Where two sections of a machine bed meet, this part ties them together on the outside.

Datum: the joint line, at the mid-height of the pads.

- Each section has a flat, milled pad, 80 mm long and 90 mm high, with its middle 62 mm from the joint.
- Each pad has two M16 threads, 23 mm above and below its middle.
- The sections are levelled and lined up first, so the part must accept small errors of position.
- An emergency stop pulls along the bed with up to 20 kN; assume that one side takes it all.
- Painted, in a hall with oil mist.
- Quantity: 80 a year.

This is a strap in tension, so a flat laser-cut plate of S235 does the job with no further machining. At 204 by 90 mm it covers both pads exactly and bridges the 44 mm between them.

Four 17.5 mm holes at 124 by 46 mm match the threads. They leave 0.75 mm round each M16 bolt, so the plate goes on after the sections have been lined up. The bolts clamp it, and friction carries the pull: on clean, bare steel the two 8.8 bolts in each pad, tightened to about 80 kN apiece, hold 2 × 80 × 0.15 = 24 kN. Paint in the joint would creep and let the bolts slacken, so plate and pads are masked where they touch, and the plate under the bolt heads as well.

The weakest section runs through two holes: (90 - 2 × 17.5) × 12 = 660 mm². With all 20 kN on one side that is 30 MPa, so 12 mm is ample.

The part in CadQuery (millimetres):

```python
"""Fish plate."""

import cadquery as cq

CLEAR = {4: 4.5, 5: 5.5, 6: 6.6, 8: 9, 10: 11, 12: 13.5, 16: 17.5}  # ISO 273 clearance holes


def grid(xs, ys):
    return [(x, y) for x in xs for y in ys]


def row(count, pitch):
    """Evenly spaced places, centred on 0."""
    return [(k - (count - 1) / 2) * pitch for k in range(count)]


SIDE_PAD = (80, 90, 20)
SIDE_PAD_END = 62
SIDE_PAD_HOLES = grid([0], row(2, 46))
FISH = (2 * SIDE_PAD_END + SIDE_PAD[0], SIDE_PAD[1], 12)  # ties two sections' side pads
FISH_HOLES = grid(row(2, 2 * SIDE_PAD_END), [y for _, y in SIDE_PAD_HOLES])


def flat(length, width, thickness, holes=(), d=0):
    """A rectangular plate or bar on z = 0, with through holes of one size."""
    part = cq.Workplane("XY").box(length, width, thickness, centered=(True, True, False))
    if holes:
        part = part.faces(">Z").workplane(origin=(0, 0, 0)).pushPoints(holes).hole(d)
    return part


result = flat(*FISH, FISH_HOLES, CLEAR[16])
```
